- Closes the front of a busbar current transformer and shields its coil from a 720 V bar.
- Measured from the window axis at the joint: x across, y up, z forward, mm. The case is 58 wide, 65 high and 35 deep over both shells; its top is y 32.5.
- Bars 30 x 10, 25 or 20 wide, or a 22 cable, pass through.
- Rear shell: a sleeve whose bore lies 1.1 outside the window outline, tip at z 12.8; a rebate 1.0 wide, 1.4 deep round the coil room; pilot holes for 2.5 x 10 screws, 49 x 56 apart, 8.5 deep.
- Coil: outside 53.2, bore 38.8, end at z 14.35, then foam.
- Terminals, x ±15.5: plate underside y 34, legs 5.2 wide with outer face z 7.5, shoulders y 29.85, 87 N sideways.
- Cover seat y 37.3, inside depth 26.1; M3 nut on the joint.
- Foot slots 10.6 x 3, x ±15.5, y −29.9.
- Label 39.4 x 10.8 on the front face, centred at y 24.2.
- 14 of surface from bar to coil; V-0; 100,000 yearly.

A plain butt joint in the window would leave only a wall thickness between bar and coil. So the window continues as a tube, 0.9 mm thick and 18.7 mm long from the face, which slides into the rear sleeve with 0.2 mm of play and laps it by 14 mm. A thicker collar at its root stops 0.4 mm short of the sleeve's tip, so the joint closes first.

It is moulded in PC-ABS V0 along the window's axis, with 1.8 mm walls. The window's 0.5° draft still leaves 31 mm of width at its narrow end.

A lip, 0.8 mm thick and 1.2 mm high, locates the shells. The hole for the cover screw crosses it. A round hole would cut a gap 3.4 mm wide at the lip's root but only 2.4 mm at its edge, which locks 0.5 mm a side behind the steel. So the hole runs on straight below the joint, and the gap is 3.4 mm wide over the lip's full height. The corner holes are 15.5 mm deep, which leaves 2 mm under each screw head and 8 mm of thread in the rear shell.

Slots narrowing by 3° a side, with ramps below them, push the terminal legs home as the screws pull the case shut. They need no fastener of their own.

CAD program (build123d, mm):

```python
"""Front half."""

from math import cos, radians, tan
from build123d import *

CASE_W, CASE_H, CASE_D = 58, 65, 35
HALF_D, TOP = CASE_D / 2, CASE_H / 2
CASE_R, EDGE_R = 2, 0.8
DRAFT, SHUT_OFF_DRAFT = 0.5, 3
WALL = 1.8
ROOM_D = HALF_D - WALL
PLAY = 0.2
LIP_T, LIP_H = (WALL - PLAY) / 2, 1.2
RIB_T, ROOT_R = 1, 0.6
WINDOW_W, WINDOW_H = 31.3, 12  # CT window for bar 30 x 10; the draft leaves 31 at the joint
BAR_STEPS = [(26.4, 7), (21.5, 8)]  # width and depth under the axis, for bars 25 and 20 wide
CABLE_D = 24
NOTCH_W, NOTCH_TOP = 11.5, 13
WINDOW_R = 0.3
TUBE_T, TUBE_L, SLEEVE_T = 0.9, HALF_D + LIP_H, 2.25  # the front half's tunnel is a tube that slides into the rear half's sleeve
TUNNEL_LAP = 14  # creepage from the bar to the coil for up to 1000 V
HOLE_D, HOLE_PITCH = 5.6, (49, 56)
FRONT_HOLE_DEPTH = 15.5
BOSS_R = HOLE_D / 2 + 1.4
SLOT_W, SLOT_H, SLOT_PITCH, SLOT_Y = 10.6, 3, 31, -29.9
FIELD_DEPTH = 0.35
LABEL_FIELD, LABEL_Y = (40.8, 12.2), 24.2
S_FIELD, S_FIELD_PITCH, S_FIELD_Y = (4.5, 4.6), 48.3, 20.4
P_FIELD, P_FIELD_Y = (17.3, 9), -26.1
COVER_D = 28.5
COVER_WALL = 1.2
COVER_GAP = 0.2
TRAY_Z = 5.8
PLINTH_W, PLINTH_WALL, PLINTH_D = 8.7, 1.5, COVER_D - 2 * COVER_WALL - 3 * PLAY
PLINTH_H = COVER_GAP + TRAY_Z - COVER_WALL
TERMINAL_PITCH = 31  # between the axes of the two terminals
TERMINAL_W, TERMINAL_D, TERMINAL_H = 9, 15, 2.7
STRIP_T = 1.21
OUTLINE_R = 0.6
PEDESTAL_W = TERMINAL_W + 1
SEAT_T, SEAT_RIB_W, SEAT_RIB_PITCH, SEAT_FLARE = 2.7, 3.4, 7, 1.5
GRIP = 0.05  # interference of a leg, across its neck and on its tag
NECK_W = 5.2
TAG_DROP = TERMINAL_H + SEAT_T - GRIP
COVER_THREAD = 3
CASE_THREAD = 2.5
NUT_AF, NUT_H = 5.5, 2.4  # ISO 4032 M3
HANGING = (Align.CENTER, Align.CENTER, Align.MAX)
UPWARD, DOWNWARD = (Align.CENTER, Align.MIN), (Align.CENTER, Align.MAX)
FACE = Plane.XY.offset(HALF_D)


def pair(pitch, y=0):
    return [(-pitch / 2, y), (pitch / 2, y)]


def window_outline(grow=0):
    with BuildSketch() as window:
        Circle(CABLE_D / 2)
        Rectangle(WINDOW_W, WINDOW_H)
        Rectangle(NOTCH_W, NOTCH_TOP, align=UPWARD)
        for width, depth in BAR_STEPS:
            Rectangle(width, depth, align=DOWNWARD)
        if grow:
            offset(amount=grow)
        else:
            fillet(window.vertices(), WINDOW_R)
    return window.sketch


def tunnel(grow, depth):
    """The window's outline, drafted from the face toward the joint."""
    with BuildPart() as prism:
        extrude(FACE * window_outline(grow), amount=-depth)
        draft(prism.faces().filter_by(Axis.Z, reverse=True), FACE, -DRAFT)
    return prism.part


def room_outline(grow=0):
    """The coil's room between the corner bosses and the sleeves of the foot slots."""
    with BuildSketch() as room:
        Rectangle(CASE_W - 2 * WALL, CASE_H - 2 * WALL)
        with GridLocations(CASE_W, CASE_H, 2, 2):
            RectangleRounded(CASE_W - HOLE_PITCH[0] + 2 * BOSS_R, CASE_H - HOLE_PITCH[1] + 2 * BOSS_R, BOSS_R, mode=Mode.SUBTRACT)
        with Locations(pair(SLOT_PITCH, SLOT_Y)):
            RectangleRounded(SLOT_W + 2 * WALL, SLOT_H + 2 * WALL, WALL, mode=Mode.SUBTRACT)
        fillet(room.vertices(), ROOT_R + PLAY)
        if grow:
            offset(amount=grow)
    return room.sketch


def terminal_notches():
    """For each terminal, a slot that narrows from the joint until it grips the neck; its lower edges clear the tag's fillets."""
    width = NECK_W - GRIP + TERMINAL_D * tan(radians(SHUT_OFF_DRAFT))
    with BuildPart() as notches:
        with BuildSketch() as mouths:
            with Locations(pair(TERMINAL_PITCH, TOP - SEAT_T + OUTLINE_R)):
                Rectangle(width, TAG_DROP, align=UPWARD)
                Trapezoid(width + 2 * SEAT_FLARE, SEAT_FLARE, 45, align=DOWNWARD)
        extrude(amount=TERMINAL_D / 2 + PLAY, taper=SHUT_OFF_DRAFT)
        extrude(mouths.sketch, amount=-LIP_H)
    return notches.part


def cover_screw_hole():
    with BuildPart() as hole:
        with BuildSketch(Plane.XZ.offset(-TOP - PLINTH_H)):
            Circle(COVER_THREAD / 2 + PLAY)
            Rectangle(COVER_THREAD + 2 * PLAY, 2 * LIP_H, align=DOWNWARD)  # straight through the lip, so that it leaves the mould
        extrude(amount=PLINTH_H + 2 * WALL)
    return hole.part


def case_half(hole_depth, tunnel_depth):
    """What both halves have in common."""
    with BuildPart() as half:
        with BuildSketch():
            RectangleRounded(CASE_W, CASE_H, CASE_R)
        extrude(amount=HALF_D, taper=DRAFT)
        fillet(half.edges().group_by(Axis.Z)[-1], EDGE_R)
        with BuildPart(mode=Mode.SUBTRACT) as room:
            extrude(room_outline(), amount=ROOM_D)
            draft(room.faces().filter_by(Axis.Z, reverse=True), Plane.XY, DRAFT)
        add(tunnel(SLEEVE_T, tunnel_depth))
        fillet(half.edges().filter_by_position(Axis.Z, ROOM_D - PLAY, ROOM_D + PLAY), ROOT_R)
        add(tunnel(0, HALF_D), mode=Mode.SUBTRACT)
        fillet(half.faces().sort_by(Axis.Z)[-1].inner_wires()[0].edges(), WINDOW_R)
        # Pedestals carry the terminals; ramps under the top wall draw them down by their tags
        with BuildSketch():
            with Locations(pair(TERMINAL_PITCH, TOP - WALL / 2)):
                Rectangle(PEDESTAL_W, WALL / 2 + TERMINAL_H - STRIP_T, align=UPWARD)
        extrude(amount=PEDESTAL_W / 2, taper=DRAFT)
        ramp = SEAT_T + (ROOM_D - TERMINAL_D / 2) * tan(radians(SHUT_OFF_DRAFT))
        with BuildSketch(Plane.XY.offset(ROOM_D)):
            with Locations(pair(TERMINAL_PITCH, TOP - ramp)), Locations(pair(SEAT_RIB_PITCH)):
                Rectangle(SEAT_RIB_W, SEAT_T, align=UPWARD)
        extrude(amount=-ROOM_D, taper=SHUT_OFF_DRAFT)
        # Foot slots and corner holes
        with BuildSketch(FACE):
            with Locations(pair(SLOT_PITCH, SLOT_Y)):
                Rectangle(SLOT_W, SLOT_H)
        extrude(amount=-HALF_D, taper=DRAFT, mode=Mode.SUBTRACT)
        with Locations(FACE), GridLocations(*HOLE_PITCH, 2, 2):
            Cone(HOLE_D / 2 - hole_depth * tan(radians(DRAFT)), HOLE_D / 2, hole_depth, align=HANGING, mode=Mode.SUBTRACT)
        # Sunk fields for the label and the polarity marks
        with BuildSketch(FACE):
            with Locations((0, LABEL_Y)):
                RectangleRounded(*LABEL_FIELD, 0.4)
            with Locations(pair(S_FIELD_PITCH, S_FIELD_Y)):
                RectangleRounded(*S_FIELD, 0.4)
            with Locations((0, P_FIELD_Y)):
                RectangleRounded(*P_FIELD, 1)
        extrude(amount=-FIELD_DEPTH, mode=Mode.SUBTRACT)
        # Plinth that seats the cover; a web in its pocket keeps the nut on the joint
        with BuildSketch():
            with Locations((0, TOP + PLINTH_H)):
                Rectangle(PLINTH_W, PLINTH_H + WALL / 2, align=DOWNWARD)
        extrude(amount=PLINTH_D / 2, taper=DRAFT)
        with BuildSketch():
            with Locations((0, TOP + PLINTH_H - PLINTH_WALL)):
                Rectangle(NUT_AF + PLAY, NUT_H + 2 * PLAY, align=DOWNWARD)
        extrude(amount=PLINTH_D / 2 - PLINTH_WALL, taper=DRAFT, mode=Mode.SUBTRACT)
        web_from = NUT_AF / 2 / cos(radians(30)) + PLAY
        with BuildSketch(Plane.XY.offset(PLINTH_D / 2 - PLINTH_WALL)):
            with Locations((0, TOP + PLINTH_H - PLINTH_WALL / 2)):
                Rectangle(RIB_T, PLINTH_H, align=DOWNWARD)
        extrude(amount=web_from - PLINTH_D / 2 + PLINTH_WALL, taper=DRAFT)
    return half.part


with BuildPart() as half:
    add(case_half(FRONT_HOLE_DEPTH, TUBE_L - TUNNEL_LAP - 2 * PLAY))
    # Tube, and lip round the room
    add(tunnel(TUBE_T, TUBE_L) - tunnel(SLEEVE_T, WALL))
    add(tunnel(0, TUBE_L), mode=Mode.SUBTRACT)
    with BuildSketch():
        add(room_outline(LIP_T))
        add(room_outline(), mode=Mode.SUBTRACT)
    extrude(amount=-LIP_H)
    with GridLocations(*HOLE_PITCH, 2, 2):
        Hole(CASE_THREAD / 2 + PLAY)
    add([terminal_notches(), cover_screw_hole()], mode=Mode.SUBTRACT)

result = half.part
```
